This small block joins a brooch's 0.9 mm steel pin to its hinge, where it turns on a 0.8 mm rivet between two ears 1.8 mm apart. Taking the rivet's axis as datum, a stop floor lies 1.2 mm below it, from 0.5 to 1.4 mm towards the point; the brooch frame is 1.75 mm below between the ears and 1.6 mm below beyond them; and the shut pin must enter its catch 19.35 mm away at about 0.15 mm above the axis's own height, after crossing as high over the cloth as it can. The block must stop the pin when shut and let it open past 90 degrees, may rise 2.8 mm above the axis, and carries up to 4.5 N sideways at the catch, in a run of 300 a year.

The pin sits above the rivet instead of in line with it, which gives the cloth more room near the hinge. Its bore is 1.25 mm above the axis and slopes down 3.25 degrees towards the catch. That leaves about 0.4 mm of metal between bore and rivet hole.

The head is 1.7 mm thick, so it turns in the 1.8 mm gap with 0.1 mm to spare. The rivet hole is 0.85 mm. The bore is reamed 0.88 mm, 0.02 mm under the wire, for a press fit without heat that would soften the pin, and about 0.4 mm of wall remains on each side.

A flat heel 1.2 mm below the axis lands on the floor and stops the pin. The back is a round of 1.2 mm radius that touches the frame at about 94 degrees open. Nickel silver, milled on a bar end and slit off, gives the flat sides; the outline's edges are chamfered 0.3 mm.

The part in CadQuery (millimetres):

```python
"""Pin head, drawn on its side: the rivet's axis is Z, +Y points up from the frame and -X towards the pin's point."""

import math
import cadquery as cq

CATCH_X = -10.2
CATCH_H = 1.4
CATCH_W = 2.1
MOUTH = 1.1
DETENT = 0.15
JOINT_X = 10.2
RIVET_H = 1.6
EAR_R = 1.2
JOINT_FRONT = 1.5
HEAD_T, HEAD_NOSE, HEAD_BACK, HEAD_BACK_R, HEAD_CHAMFER = 1.7, 2, (0.4, 0.9), 1.2, 0.3
RIVET_HOLE = 0.85
PIN_D = 0.9
PIN_H = 1.25
SOCKET_D = PIN_D - 0.02
PIN_SHUT = CATCH_H + DETENT + MOUTH - PIN_D  # the shut pin's height above the frame where it enters the catch, drawn a little into the end of the catch's slot
PIN_SLOPE = math.degrees(math.atan2(RIVET_H + PIN_H - PIN_SHUT, JOINT_X - CATCH_X - CATCH_W / 2))
PIN_SEAT = cq.Location((0, PIN_H, 0), (0, 0, 1), PIN_SLOPE) * cq.Location((-HEAD_NOSE, 0, 0))


def arc_point(centre, radius, angle):
    a = math.radians(angle)
    return (centre[0] + radius * math.cos(a), centre[1] + radius * math.sin(a))


def head_outline():
    nose = [(PIN_SEAT * cq.Location((0, side * HEAD_T / 2, 0))).toTuple()[0][:2] for side in (1, -1)]
    return (
        cq.Workplane("XY")
        .moveTo(0, -EAR_R)
        .threePointArc(arc_point((0, 0), EAR_R, -57), arc_point((0, 0), EAR_R, -24))
        .lineTo(*arc_point(HEAD_BACK, HEAD_BACK_R, -24))
        .threePointArc(arc_point(HEAD_BACK, HEAD_BACK_R, 34), arc_point(HEAD_BACK, HEAD_BACK_R, 92))
        .lineTo(*nose[0])
        .lineTo(*nose[1])
        .lineTo(-JOINT_FRONT, -EAR_R)
        .close()
    )


socket = cq.Workplane("YZ").circle(SOCKET_D / 2).extrude(3 * HEAD_NOSE, both=True)

head = (
    head_outline()
    .extrude(HEAD_T / 2, both=True)
    .faces("|Z")
    .edges()
    .chamfer(HEAD_CHAMFER)
    .faces(">Z")
    .workplane(origin=(0, 0, 0))
    .hole(RIVET_HOLE)
    .cut(socket.val().moved(PIN_SEAT))
)

result = head
```
